Six of these hold a 25 kg camera by its ends inside a padded case: two side by side at each rear corner and one at each front corner. Measured from the cavity's end wall and its foam floor, the camera's underside is 115 mm up for the first 25 mm, 90 mm up at 37 mm and 72 mm up at 90 mm, and the side-by-side pairs have 110 mm of width. When the case is dropped flat from 0.5 m, each takes about 500 N and should give way gradually, then recover; they are fixed to the polyethylene foam floor, and 18,000 are used a year.

Each cradle has to match a stepped underside and crush softly under it. I cut it from closed-cell polyethylene plank laid on its side, so the whole contour is one profile through the thickness and no surface needs carving.

The plank's full 55 mm is the width, and two slices fill the 110 mm at the rear corners. At 90 mm long, a cradle offers 90 x 55 = 4,950 mm²: 500 N makes about 100 kPa in the fall, which a drop test has to confirm.

The top follows the camera at 115, 90 and 72 mm, so the step also keeps it from sliding endways. Bends are rounded by 12 mm and the ends by 4 mm, since sharp foam edges tear. The flat foot is welded to the floor, foam to foam.

The model, in CadQuery:

```python
"""Base cradle."""

import cadquery as cq

PLANK = 55
CRADLE_L = 90
BASE_CRADLE = ((0, 115), (25, 115), (37, 90), (CRADLE_L, 72))  # from the wall; height

top = BASE_CRADLE
thick = PLANK
ends = 4
bends = 12

block = (
    cq.Workplane("XY")
    .polyline([(top[0][0], 0), *top, (top[-1][0], 0)])
    .close()
    .extrude(thick / 2, both=True)
)
for (x, y), r in zip(top, (ends, bends, bends, ends)):
    block = block.edges(cq.selectors.NearestToPointSelector((x, y, 0))).fillet(r)

result = block
```
